- Compound gear in a servo's train: it takes the drive from one side and passes it to the output wheel on the other.
- It turns freely on a fixed hardened pin of 1.5 mm, at about 205 rpm, greased. Its underside (height 0) runs on the gear below.
- Driven by: 8 teeth, module 0.5, shift 0.53, tip 5.38, centres 9.15, from 4.6 to 8.45. Reduction 3.375.
- Drives: 24 teeth, module 0.65, tip 16.95, centres 11.4, with its top at 4.6. Reduction 2.4.
- On the output's axis a hub 7.4 across stands above that wheel.
- A fixed boss, 3.5 across, comes down round the pin to 7.3.
- Stall, for seconds: 49 N on the driven teeth, 92 N on the driving ones.
- Moulded bores spread over 0.065, from 0.01 under the drawn size to 0.055 over it. Up to 50 °C.
- 50,000 a year.

The reductions give 27 teeth above and 10 below. I put the pinion underneath, because the output wheel ends at 4.6 and the driving pinion begins there. The wheel is 14.95 across with a 3.6 face, and passes 0.25 above the output wheel.

Unfilled PEEK, injection moulded, gives both toothings in one shot, and with the bore in the same mould half they run true. The 92 N sets the pinion: module 0.65 over 4.6 mm gives about 58 MPa with one pair bearing, against a yield of about 85 at 50 °C. The root's notch goes somewhat higher, so stalls must stay short. Acetal yields at about 52 at that heat, so a full stall would overload its root by about a tenth, even before the notch. PEEK costs far more a kilo, but the gear takes only 0.8 g. The mould is cut for a shrinkage of a little over 1%, where acetal's is about 2, and runs at about 180 °C. The mating teeth carry the same 49 and 92 N, so I ask their designers to check those roots at 50 °C too.

A dish 1.3 deep in the top takes in the fixed boss and leaves 0.15 of float. Three dimples beside it sink the gate stubs 0.4 below the face. The bore is 1.53, so even the smallest moulded one turns on the pin.

The part in CadQuery (millimetres):

```python
"""Third gear, in unfilled PEEK. A long pinion under a dished wheel with dimples for its gates."""

import math
import cadquery as cq


class Mesh:
    def __init__(self, module, pinion, wheel, centres, face, shift, pinion_d, wheel_d, backlash):
        self.module, self.pinion, self.wheel, self.centres, self.face = module, pinion, wheel, centres, face
        self.shift = shift  # the pinion's
        self.pinion_d, self.wheel_d, self.backlash = pinion_d, wheel_d, backlash


MOTOR_CENTRES, OUTPUT_CENTRES = 9.15, 11.4  # from the middle pin
MESH_1 = Mesh(0.3, 9, 52, MOTOR_CENTRES, 1.2, 0.45, 3.5, 15.92, 0.06)  # motor to gear 1
MESH_2 = Mesh(0.3, 10, 50, MOTOR_CENTRES, 1.7, 0.6, 3.87, 15.56, 0.05)  # gear 1 to gear 2
MESH_3 = Mesh(0.5, 8, 27, MOTOR_CENTRES, 3.6, 0.53, 5.38, 14.95, 0.06)  # gear 2 to gear 3
MESH_4 = Mesh(0.65, 10, 24, OUTPUT_CENTRES, 4.6, 0.48, 8.35, 16.95, 0.07)  # gear 3 to output
PRESSURE_ANGLE = 20
TIP_CLEARANCE, BROAD_TIP_CLEARANCE = 0.25, 0.32  # modules; the broad tips of gear 2 need more in the round roots of their pinion


def involute(angle):
    return math.tan(angle) - angle


def profile_shift(mesh, teeth):
    """The wheel takes what the centres leave."""
    pressure, half_sum = math.radians(PRESSURE_ANGLE), (mesh.pinion + mesh.wheel) / 2
    working = math.acos(mesh.module * half_sum * math.cos(pressure) / mesh.centres)
    return mesh.shift if teeth == mesh.pinion else half_sum * (involute(working) - involute(pressure)) / math.tan(pressure) - mesh.shift


RUNNING = 0.03
LEAD_IN = 0.3
INSIDE_R = 0.4
DECK_Z = 22.9
GEAR_GAP, DECK_GAP = 0.25, 0.2  # between faces that pass each other; under the rim of gear 1
GATE_RECESS = 0.4  # the gates of gears 1 to 3 lie this far under their faces
GEAR_1_Z = DECK_Z + DECK_GAP
GEAR_2_Z = GEAR_1_Z + MESH_1.face + GEAR_GAP
GEAR_3_Z = GEAR_2_Z + MESH_2.face + GEAR_GAP
WHEEL_3_Z = GEAR_3_Z + MESH_4.face + GEAR_GAP
GEAR_TOP_Z = WHEEL_3_Z + MESH_3.face
PIN_D = 1.5
GEAR_BORE = PIN_D + RUNNING
DIMPLE_R, DIMPLE_D, GATES = 5, 1.8, 3
DISH_3_D, DISH_3_DEPTH = 8.8, 1.3


def polar(radius, angle):
    return radius * math.cos(math.radians(angle)), radius * math.sin(math.radians(angle))


def gear_outline(mesh, teeth, z, toward):
    """Involute teeth with fully rounded roots, at height z. A wheel turns a tooth, a pinion a gap, to the angle toward."""
    is_pinion, pressure, step = teeth == mesh.pinion, math.radians(PRESSURE_ANGLE), 360 / teeth
    tip_d, mate_d = (mesh.pinion_d, mesh.wheel_d) if is_pinion else (mesh.wheel_d, mesh.pinion_d)
    base_r, tip_r = mesh.module * teeth / 2 * math.cos(pressure), tip_d / 2
    clearance = BROAD_TIP_CLEARANCE if is_pinion and mesh == MESH_2 else TIP_CLEARANCE
    root_r = mesh.centres - mate_d / 2 - clearance * mesh.module
    thickness = math.pi / 2 + 2 * profile_shift(mesh, teeth) * math.tan(pressure) - mesh.backlash / 2 / mesh.module

    def roll(r):
        return math.acos(min(base_r / r, 1))

    def half_tooth(r):
        return math.degrees(thickness / teeth + involute(pressure) - involute(roll(r)))

    foot_r = root_r
    for _ in range(10):  # the flank ends where the round of the root is tangent to it
        half_gap = math.radians(step / 2 - half_tooth(foot_r))
        foot_r = root_r * math.cos(roll(foot_r) + half_gap) / (math.cos(roll(foot_r)) - math.sin(half_gap))
    radii = [foot_r + (tip_r - foot_r) * share for share in (0, 0.1, 0.2, 0.35, 0.55, 0.75, 1)]
    outline = cq.Workplane("XY", origin=(0, 0, z))
    for k in range(teeth):
        middle = toward + step * (k + is_pinion / 2)
        outline = (
            outline.spline([polar(r, middle - half_tooth(r)) for r in radii])
            .threePointArc(polar(tip_r, middle), polar(tip_r, middle + half_tooth(tip_r)))
            .spline([polar(r, middle + half_tooth(r)) for r in reversed(radii)])
            .threePointArc(polar(root_r, middle + step / 2), polar(foot_r, middle + step - half_tooth(foot_r)))
        )
    return outline.close()


pinion_h, height = WHEEL_3_Z - GEAR_3_Z, GEAR_TOP_Z - GEAR_3_Z
pinion = gear_outline(MESH_4, MESH_4.pinion, 0, 90).extrude(pinion_h)
wheel = gear_outline(MESH_3, MESH_3.wheel, pinion_h, -90).extrude(MESH_3.face)

dish = (
    cq.Workplane(obj=cq.Solid.makeCone(DISH_3_D / 2 - LEAD_IN, DISH_3_D / 2, DISH_3_DEPTH))
    .faces("<Z")
    .edges()
    .fillet(INSIDE_R)
    .translate((0, 0, height - DISH_3_DEPTH))
)
dimple = cq.Solid.makeCone(DIMPLE_D / 2 - GATE_RECESS / 2, DIMPLE_D / 2, GATE_RECESS)
dimples = (
    cq.Workplane("XY", origin=(0, 0, height - GATE_RECESS))
    .polarArray(DIMPLE_R, 0, 360, GATES)
    .eachpoint(lambda loc: dimple.moved(loc), True)
)

result = (
    pinion.union(wheel)
    .cut(dish)
    .cut(dimples)
    .faces("<Z")
    .workplane(origin=(0, 0, 0))
    .cskHole(GEAR_BORE, GEAR_BORE + 2 * LEAD_IN, 90)
)
```
